A lift stands on the flat deck of a duct robot and is held at four corners. Each corner needs a piece that locates the lift's foot and clamps it down.

Datum: the deck's surface, on the axis of the M3 screw.

- The foot is 7 mm thick and lies flat on the deck. It begins 2.5 mm to one side of the axis, and its edge has a round notch of 4.6 mm radius about the axis.
- The M3 screw has a button head 5.7 mm across. It comes from above into a thread that starts 4 mm below the deck.
- The clamping force must go into the foot, not into the deck.
- If someone picks the robot up by its lift, one corner may have to hold 20 N.
- Coating mist and wash-down.
- 240 a year.

A plain turned post does both jobs, on a foot that reaches all round it. Its 9 mm shank fits a 9.2 mm hole in the foot with 0.1 mm of play all round, and so locates the lift. Its flange, 12 mm across and 1.5 mm thick, reaches 1.4 mm over the hole's edge and presses the foot down.

The shank starts 0.1 mm above the deck. If it touched, the screw would clamp the post and leave the foot loose.

The notched foot of the brief won't do. It lies on one side only, so the screw would tip the post, and the shank's 2.8 mm of wall round its 3.4 mm bore couldn't stop that. The flange would rock on the notch's two corners, 2.5 mm from the axis, until the shank's far edge, 4.1 mm beyond the axis, had sunk the 0.1 mm to the deck: a tilt of 0.9°. The deck would then take up to 2.5 / 6.6, or 38%, of the clamping force, and it should take none.

So the foot's designer is asked to run it on to 6 mm past the axis, with a 9.2 mm hole instead of the notch. At 7 mm thick it would there bar the way to the screws that hold the lift's rails, whose heads go in from the side as low as 4.2 mm above the deck. So the whole foot must also come down to 3.5 mm. It can: 20 N on the post's axis, 14 mm out from the rail, bends the foot's 28.5 mm wide root with only 6 x 20 x 14 / (28.5 x 3.5²), or 5 MPa.

The post is drawn for that foot, with its flange 3.5 mm above the deck, and doesn't fit the 7 mm one. The flange bears all round, on about 45 mm², so the whole clamping force goes into the foot, and 20 N adds less than 0.5 MPa to the pressure there. The M3 screw is 16 mm long, of which 16 - 3.5 - 1.5 - 4 = 7 mm is in the thread.

Stainless steel 303 turns cleanly and stands wash-down. The post is turned and drilled from bar, with 0.4 mm chamfers at its ends.

The part in CadQuery (millimetres):

```python
"""Deck post. It stops short of the deck, so that its flange presses on the lift's foot."""

import cadquery as cq

CLEAR = {2.5: 2.9, 3: 3.4, 4: 4.5, 5: 5.5}  # clearance holes
LEAD = 0.4  # lead-in chamfer
POST_D, POST_H, POST_FLANGE, POST_FLANGE_T, POST_GAP = 9, 3.5, 12, 1.5, 0.1  # the foot is POST_H thick and reaches all round the post


def turned(*profile):
    """Revolves a half section, given as (diameter, z) corners, about z."""
    return cq.Workplane("XZ").polyline([(d / 2, z) for d, z in profile]).close().revolve(360, (0, 0), (0, 1))


top = POST_H + POST_FLANGE_T
result = turned((CLEAR[3], POST_GAP), (POST_D - 2 * LEAD, POST_GAP), (POST_D, POST_GAP + LEAD), (POST_D, POST_H), (POST_FLANGE, POST_H), (POST_FLANGE, top - LEAD),
                (POST_FLANGE - 2 * LEAD, top), (CLEAR[3], top))
```
